This conductor collects current from two strings of solar cells and takes it to a junction box. Distances run outwards from the centre of a 10 mm round opening behind the cells, heights backwards from the cells' back faces.

- It lies in a 12 mm lane between the strings. Eleven wires, 0.5 mm wide, arrive from each side, 16.75 to 166.75 mm out. Their front faces are at height 0 and their tips 0.2 mm from the lane's centre line.
- Glass lies 0.7 mm in front and must not be touched.
- Through the opening it reaches a terminal plate, which starts 5.5 mm out with its top at 9.6 mm.
- Another ribbon, 12.6 V apart, rises 1.8 mm beyond the centre.
- The laminate ends 197 mm out; creepage is 14 mm.
- 12.65 A, and 40.5 A in the reverse-current test.
- No bright line over 1 mm from the front.
- 2,000,000 a year.

Copper strip of 6 × 0.4 mm is sheared to length and its end bent. The strip is dark on the front, since 6 mm of bright tin would show, and tinned on the back for soldering.

The 6 mm width gives each wire 2.8 mm of overlap from either side and stays 3 mm off the cells. The 0.4 mm thickness leaves 0.3 mm to the glass. At 40.5 A the ribbon gives off 40.5² × 0.0072 Ω/m = 12 W/m, which spreads into the glass.

It runs 169.75 mm out, 3 mm past the last wire's centre, and stops 27 mm from the laminate's edge.

The end rises 2 mm from the opening's centre, 3.6 mm clear of the other ribbon and 3.3 mm clear of the plate. It is then folded outwards, so the tinned back comes down on the plate over a length of 6.5 mm. The bends have an inside radius of 0.6 mm, one and a half thicknesses, to spare the copper.

The part in FreeCAD (millimetres):

```python
"""Outer ribbon. x = 0 is the opening's centre; z = 0 is the ribbon's front, 0.4 mm in front of the cells' back faces."""

import math

import FreeCAD as App
import Part
from FreeCAD import Vector

LIP_T = 2.5
GROOVE = 6
GLASS_T, EVA_T, CELL_T, BACKSHEET_T = 3.2, 0.6, 0.2, 0.3
LAMINATE_T = GLASS_T + 2 * EVA_T + BACKSHEET_T
GLASS_Z = LIP_T + (GROOVE - LAMINATE_T) / 2
CELL_Z = GLASS_Z + GLASS_T + EVA_T
BACK_Z = GLASS_Z + LAMINATE_T
CELL_W = 182
COLUMN_GAP = 1.5
WIRES, WIRE_PITCH = 11, 15
RIBBON_W = 6
RIBBON_OVER = 3
RIBBON_T, RIBBON_R, RISE_X, FOLD_L = 0.4, 0.8, 2, 10
COLUMN_PITCH = CELL_W + COLUMN_GAP
GROUP_PITCH = 2 * COLUMN_PITCH
WIRE_XS = [(i - (WIRES - 1) / 2) * WIRE_PITCH for i in range(WIRES)]
END_RIBBON_L = COLUMN_PITCH + 2 * (WIRE_XS[-1] + RIBBON_OVER)
PAD_T = 1
PLATE_T = 0.8
PLATE_Z = 7
BOX_Z = BACK_Z + PAD_T
RIBBON_Z = CELL_Z + CELL_T / 2 - RIBBON_T
FOLD_Z = BOX_Z + PLATE_Z + PLATE_T + RIBBON_T / 2 - RIBBON_Z
RIBBON_RISE = FOLD_Z + FOLD_L - (2 - math.pi / 2) * RIBBON_R  # an end before it is folded


def make_outline(corners):
    """Closed wire through square corners (x, z, radius), at the ribbon's -y side."""
    points = [Vector(x, -RIBBON_W / 2, z) for x, z, _ in corners]
    bends = []
    for i, (_, _, r) in enumerate(corners):
        p = points[i]
        u = (points[i - 1] - p).normalize()
        v = (points[(i + 1) % len(points)] - p).normalize()
        bends.append((p + u * r, p + (u + v) * (r * (1 - math.sqrt(0.5))), p + v * r))
    edges = []
    for i, (start, middle, end) in enumerate(bends):
        edges.append(Part.LineSegment(bends[i - 1][2], start).toShape())
        if corners[i][2] > 0:
            edges.append(Part.Arc(start, middle, end).toShape())
    return Part.Wire(edges)


def make_inner_ribbon(folded=True):
    """From the box at x = 0 to the next; each end rises between the terminal plates and is folded down on one."""
    t = RIBBON_T / 2
    r_in, r_out = RIBBON_R - t, RIBBON_R + t
    if folded:
        tip = [
            (RISE_X + t, FOLD_Z - t, r_in),
            (RISE_X + FOLD_L, FOLD_Z - t, 0),
            (RISE_X + FOLD_L, FOLD_Z + t, 0),
            (RISE_X - t, FOLD_Z + t, r_out),
        ]
    else:
        tip = [(RISE_X + t, RIBBON_RISE, 0), (RISE_X - t, RIBBON_RISE, 0)]
    end = [(RISE_X + t, RIBBON_T, r_in), *tip, (RISE_X - t, 0, r_out)]
    outline = make_outline(end + [(GROUP_PITCH - x, z, r) for x, z, r in reversed(end)])
    return Part.Face(outline).extrude(Vector(0, RIBBON_W, 0))


folded = True

ribbon = make_inner_ribbon(folded)
near_side = Part.makeBox(
    END_RIBBON_L / 2, 2 * RIBBON_W, 2 * RIBBON_RISE, Vector(0, -RIBBON_W, -RIBBON_RISE / 2)
)

result = ribbon.common(near_side)
Part.show(result)
```
